Gloved or bare fingers turn this part to set the width of a block clamp. It also passes the clamp's 500 N pull from the spindle to a thrust washer, 20 mm in diameter with a 10.5 mm bore. Measure rearward from the washer's rear face. The spindle is 9 mm plain rod, ends at 16 mm and has a 3 mm cross hole at 5.5 mm for an 18 mm long spring pin. A 5 mm hexagon bit must reach the spindle's end from behind. The part sits in a round trough, open above, whose diameter grows evenly from 24 mm at the washer to 36 mm at 20.5 mm. Nothing may stand out beyond that point. Sand and water get in; 4,000 are made yearly.

Fingers want a large rim, but the trough is only 24 mm wide at the washer. The knob therefore has two diameters: an 18 mm neck, 11 mm long, against the washer, then a 26 mm rim, 8 mm wide, where the trough has opened out. The rim clears the wall by just over 2 mm at its front edge and more behind. A plain 26 mm cylinder would foul.

The neck also suits the 18 mm pin, which ends flush. In double shear the pin has about 8.6 mm2 of steel, so 500 N gives 58 MPa.

The 9.1 mm bore runs right through, so a driver bit passes to the spindle. At 19 mm overall the knob ends 1.5 mm inside the trough's mouth. It is turned from free-cutting steel, knurled on the rim, cross-drilled in a jig and zinc plated.

CAD program (FreeCAD, mm):

```python
"""Knob."""

import FreeCAD as App
import Part
from FreeCAD import Vector

HUB_BORE = 9.1
PIN_D = 3
KNOB_D, KNOB_L, CHAMFER = 26, 19, 0.5
NECK_D, NECK_L = 18, 11

# The rim's diamond knurl is pressed on the lathe and drawn smooth
profile = Part.makePolygon([
    Vector(HUB_BORE / 2, 0, 0),
    Vector(NECK_D / 2 - CHAMFER, 0, 0),
    Vector(NECK_D / 2, 0, CHAMFER),
    Vector(NECK_D / 2, 0, NECK_L),
    Vector(KNOB_D / 2 - CHAMFER, 0, NECK_L),
    Vector(KNOB_D / 2, 0, NECK_L + CHAMFER),
    Vector(KNOB_D / 2, 0, KNOB_L - CHAMFER),
    Vector(KNOB_D / 2 - CHAMFER, 0, KNOB_L),
    Vector(HUB_BORE / 2 + CHAMFER, 0, KNOB_L),
    Vector(HUB_BORE / 2, 0, KNOB_L - CHAMFER),
    Vector(HUB_BORE / 2, 0, 0),
])
knob = Part.Face(profile).revolve(Vector(0, 0, 0), Vector(0, 0, 1), 360)
pin_hole = Part.makeCylinder(PIN_D / 2, 2 * KNOB_D, Vector(0, -KNOB_D, NECK_L / 2), Vector(0, 1, 0))

result = knob.cut(pin_hole)
Part.show(result)
```
